- Lets the undriven arm of a fork turn freely on the back of a servo. Supplied loose and fitted by the user.
- Datum: the thrust face on the servo's case, z = 0, outward positive. It is a ring 7.9 mm across, sunk 0.05 mm.
- Turns on a fixed nylon boss, 6 mm across and tapering to 5.9, that ends at z = 3.75. A screw with a 6.8 mm washer closes on the boss's end.
- Fork arm: inner face at about z = 3.7, 9 mm centre hole, four screws on a 13 mm circle.
- Raised parts of the case leave a radius of 10.75 mm.
- Side load about 12 N, slow turning, dry.
- 30,000 a year.

The disc has to stay free when the user tightens the screw. The washer therefore lands on the boss, and the disc is thinner than the gap. It measures 3.7 mm from hub to outer face, with a recess 8 mm across and 0.1 mm deep under the washer. That leaves 3.75 − 3.6 = 0.15 mm of end play.

The 6.1 mm bore runs directly on the boss. At 12 N and low speed, PA6-GF30 needs no separate bearing. Moulding gives the bore, recess and screw holes in one shot.

The rim is 19.7 mm across, 0.9 mm clear of the case's raised parts, and carries four 1.7 mm holes for the arm. A hub 7.7 mm across and 0.6 mm high fits the sunk ring and keeps the rim off the case. Four 1.4 mm holes lie between the others.

The model, in FreeCAD:

```python
"""Idler disc."""

import math
import FreeCAD as App
import Part
from FreeCAD import Vector


def polar(start, radius, angle):
    return start[0] + radius * math.cos(math.radians(angle)), start[1] + radius * math.sin(math.radians(angle))


DISC_D, DISC_HEIGHT, DISC_HUB, DISC_HUB_HEIGHT, DISC_BORE = 19.7, 3.1, 7.7, 0.6, 6.1
DISC_CIRCLE, DISC_HOLE, DISC_SINK, DISC_SMALL_HOLE, DISC_DIMPLE = 13, 1.7, 2.7, 1.4, (1.3, 0.2, 22.5)
DISC_RECESS, DISC_RECESS_DEPTH = 8, 0.1


def slope(height, angle):
    return abs(height) * math.tan(math.radians(angle))


def top_edge(shape):
    return max(shape.Edges, key=lambda e: e.CenterOfMass.z)


def rounds(places, z0, z1, d0, d1=None):
    """A round boss or hole at each place, from level z0 to z1; with d1 it tapers."""
    shapes = []
    for place in places:
        base = Vector(place[0], place[1], min(z0, z1))
        if d1 is None:
            shapes.append(Part.makeCylinder(d0 / 2, abs(z1 - z0), base))
        else:
            low, high = (d0, d1) if z0 < z1 else (d1, d0)
            shapes.append(Part.makeCone(low / 2, high / 2, abs(z1 - z0), base))
    return shapes


def hole(shape, places, mouth, bottom, d, lead=None):
    """A straight hole; lead is the diameter of the chamfer at its mouth."""
    shape = shape.cut(rounds(places, mouth, bottom, d))
    if lead:
        shape = shape.cut(rounds(places, mouth, mouth + (lead - d) / 2 * (1 if bottom > mouth else -1), lead, d))
    return shape


def disc(hub_height):
    """The disc before its bore and recess are cut. Its outer face is at z = 0 and the hub, which faces the servo, is on top; the brief's z runs the other way, from the hub's face."""
    dimple_d, dimple_depth, dimple_angle = DISC_DIMPLE
    blank = Part.makeCone(DISC_D / 2, DISC_D / 2 - slope(DISC_HEIGHT, 3), DISC_HEIGHT)
    blank = blank.makeFillet(0.3, [top_edge(blank)])
    hub = rounds([(0, 0)], DISC_HEIGHT, DISC_HEIGHT + hub_height, DISC_HUB, DISC_HUB - 0.1)[0]
    hub = hub.makeFillet(0.2, [top_edge(hub)])
    blank = blank.fuse(hub).removeSplitter()
    blank = hole(blank, [polar((0, 0), DISC_CIRCLE / 2, 90 * k) for k in range(4)], DISC_HEIGHT, 0, DISC_HOLE, DISC_SINK)
    blank = hole(blank, [polar((0, 0), DISC_CIRCLE / 2, 90 * k + 45) for k in range(4)], DISC_HEIGHT, 0, DISC_SMALL_HOLE)
    return blank.cut(rounds([polar((0, 0), DISC_CIRCLE / 2, dimple_angle)], DISC_HEIGHT, DISC_HEIGHT - dimple_depth, dimple_d, dimple_d - 2 * dimple_depth))


idler = disc(DISC_HUB_HEIGHT)
idler = hole(idler, [(0, 0)], DISC_HEIGHT + DISC_HUB_HEIGHT, 0, DISC_BORE)
idler = hole(idler, [(0, 0)], 0, DISC_RECESS_DEPTH, DISC_RECESS)

result = idler.removeSplitter()
Part.show(result)
```
